- Each of two pinion shafts in a robot's wrist runs in a pair of angular-contact bearings, 10 × 30 × 9 mm. This piece sits between their inner rings and fixes the preload.
- Shaft: 10.01 mm.
- Inner rings: 16.4 mm across.
- The outer rings stand against shoulders 13 mm apart, with a 26 mm bore between them.
- The pinion's thrust reaches 1,650 N.
- An M3 screw of class 12.9 in the shaft's end clamps both inner rings and this piece against the shaft's shoulder, with up to about 4,400 N.
- Runs in oil, at up to 3,200 rpm.
- 3,000 pieces a year; bearing pairs differ by hundredths of a millimetre.

Since the outer rings are 13 mm apart, the inner ones need nearly the same. The small difference is the preload. The spacer therefore ends up about 13 mm long, once its faces are ground at assembly to suit the measured pair. A blank turned to 13 would leave nothing to grind off, end too short and overload the bearings. So the program draws the blank 13.2 mm long, with 0.1 to grind off each face. Shims that place the gear then can't upset the bearings.

It is a plain ring with square ends, because only length and parallel faces count. The 10.1 mm bore slips over the shaft. The outside is 15 mm, inside the inner rings' 16.4, so it can't rub on cage or outer ring.

The thrust goes from either inner ring through the balls to the outer ring, so what presses the spacer is the screw. Its section is 97 mm², and the screw makes 4,400 / 97 = 45 MPa. On the ground end faces, which the 0.3 mm left of their chamfers narrows to 73 mm², it makes 60 MPa. Unhardened C45 takes that easily and grinds well. Turning and parting from bar is quick at this size.

CAD program (build123d, mm):

```python
"""Pinion spacer, as turned. Its axis is z, counted from the wrist's centre; once ground, its ends lie at about -94 and -81."""

import math
from typing import NamedTuple
from build123d import *

UP = Plane.XY
KEYS = {8: (2, 1.2, 1), 12: (4, 2.5, 1.8), 14: (5, 3, 2.3), 19: (6, 3.5, 2.8), 70: (6, 3.5, 2.8)}  # DIN 6885: width, depth in shaft and hub; the thin-walled 70 takes the key of a 19
LEAD_IN = 0.4


def polar(radius, angle, about=(0, 0)):
    return about[0] + radius * math.cos(math.radians(angle)), about[1] + radius * math.sin(math.radians(angle))


class Round(NamedTuple):
    """A turned shape from z = start: steps of (diameter, up to z), outside and inside."""
    start: float
    outside: tuple
    inside: tuple = ()

    @property
    def end(self):
        return self.outside[-1][1]


GRINDING_STOCK = 0.1  # on each end face, ground off at assembly to suit the bearing pair
PINION_SPACER = Round(-94 - GRINDING_STOCK, ((15, -81 + GRINDING_STOCK),), ((10.1, -81 + GRINDING_STOCK),))


def outline(circles, less=0):
    """The convex face round circles (u, v, r) that are listed anticlockwise, drawn in by less."""
    circles = [(u, v, r - less) for u, v, r in circles]
    if len(circles) == 1:
        return Face(Wire.make_circle(circles[0][2], Plane(circles[0][:2])))
    pairs = list(zip(circles, circles[1:] + circles[:1]))
    normals = [math.degrees(math.atan2(b[1] - a[1], b[0] - a[0]) - math.acos((a[2] - b[2]) / math.dist(a[:2], b[:2]))) for a, b in pairs]
    rim = []
    for (a, b), this, following in zip(pairs, normals, normals[1:] + normals[:1]):
        rim.append(Edge.make_line(polar(a[2], this, a), polar(b[2], this, b)))
        if b[2]:
            rim.append(Edge.make_three_point_arc(*(polar(b[2], this + k * ((following - this) % 360), b) for k in (0, 0.5, 1))))
    return Face(Wire(rim))


def polygon(points):
    return Face(Wire.make_polygon(points))


def prism(side, shape, start, end, mode=Mode.ADD):
    shapes = shape if isinstance(shape, list) else [shape]
    extrude([side.offset(start) * face for face in shapes], amount=end - start, dir=side.z_dir, mode=mode)


def machine(cuts, side=None):
    """Cuts the features; seats get a lead-in, and blind threads the tap drill's run-out and point."""
    for cut in cuts:
        plane, r = side or cut.side, cut.d / 2
        if cut.kind in ("flat", "pocket"):
            prism(plane, outline(cut.at), cut.top, cut.floor, Mode.SUBTRACT)
            continue
        if cut.kind == "groove":
            prism(plane, outline(cut.at, -r) - outline(cut.at, r), cut.top, cut.floor, Mode.SUBTRACT)
            continue
        wall = [(r + LEAD_IN, cut.top), (r, cut.top + cut.down * LEAD_IN)] if cut.kind == "seat" else [(r, cut.top)]
        end = [(0, cut.floor)]
        if cut.blind:
            core, more = (r - cut.pitch / 2, 2 * cut.pitch) if cut.kind == "tap" else (r - 0.1, 1)
            end = [(core, cut.floor), (core, cut.floor + cut.down * more), (0, cut.floor + cut.down * (more + 0.364 * core))]
        tool = Solid.revolve(Plane.XZ * polygon([(0, cut.top), *wall, (r, cut.floor), *end]), 360, Axis.Z)
        add([plane.location * Pos(*p) * tool for p in cut.at], mode=Mode.SUBTRACT)


def contour(start, steps, way, lead=LEAD_IN):
    """The (r, z) points along turned steps, with a lead-in on each outer corner; way is 1 outside and -1 inside."""
    points, radii = [], [d / 2 for d, _ in steps]
    for k, (r, (_, end)) in enumerate(zip(radii, steps)):
        before = lead if k == 0 else min(lead, max(0, way * (r - radii[k - 1]) - 0.1))
        after = lead if k == len(steps) - 1 else min(lead, max(0, way * (r - radii[k + 1]) - 0.1))
        points += [(r - way * before, start), (r, start + before)] if before else [(r, start)]
        points += [(r, end - after), (r - way * after, end)] if after else [(r, end)]
        start = end
    return points


def profile(shape):
    """The outside and inside contours of a Round."""
    return contour(shape.start, shape.outside, 1), contour(shape.start, shape.inside, -1)


def turn(outside, inside=()):
    inside = inside or [(0, outside[0][1]), (0, outside[-1][1])]
    revolve(Plane.XZ * polygon([*outside, *inside[::-1]]), Axis.Z)


def half_gap(module, count, r, backlash):
    """Half the angle of an involute tooth gap at radius r; 20 degrees pressure angle."""
    involute = lambda a: math.tan(a) - a
    pitch, pressure = module * count / 2, math.radians(20)
    return math.degrees(math.pi / 2 / count + backlash / 2 / pitch - involute(pressure) + involute(math.acos(min(1, pitch * math.cos(pressure) / r))))


def gap_face(flank):
    """A tooth gap from the points of one flank, root first; the last four are an arc and its run-out."""
    other = [(x, -y) for x, y in flank]
    rim = [Edge.make_line(flank[0], other[0]), Edge.make_line(flank[-1], other[-1])]
    for points in flank, other:
        rim += [Edge.make_three_point_arc(*points[-4:-1]), Edge.make_line(*points[-2:])]
        rim += [Edge.make_line(*points[:2])] if len(points) > 4 else []
    return Face(Wire(rim))


def hob(teeth):
    """Spur teeth, one of them on +x. They are finish-hobbed, not ground"""
    root, tip = teeth.radius - 1.25 * teeth.module, teeth.tip / 2
    low = max(root, teeth.radius * math.cos(math.radians(20)))
    radii = [root] * (low > root) + [low, teeth.radius, tip + 0.05, tip + 0.3 * teeth.module]
    gap = gap_face([polar(r, half_gap(teeth.module, teeth.count, r, teeth.backlash)) for r in radii])
    prism(UP, [Rot(0, 0, 360 * (k + 0.5) / teeth.count) * gap for k in range(teeth.count)], teeth.start, teeth.end, Mode.SUBTRACT)


def keyway(bore, start, end):
    width, _, depth = KEYS[bore]
    prism(UP, polygon([(0, -width / 2), (bore / 2 + depth, -width / 2), (bore / 2 + depth, width / 2), (0, width / 2)]), start, end, Mode.SUBTRACT)


shape = PINION_SPACER
cuts = ()
teeth = None
key = None

with BuildPart() as piece:
    turn(*profile(shape))
    if teeth:
        hob(teeth)
    if key:
        keyway(*key)
    machine(cuts)

result = piece.part
```
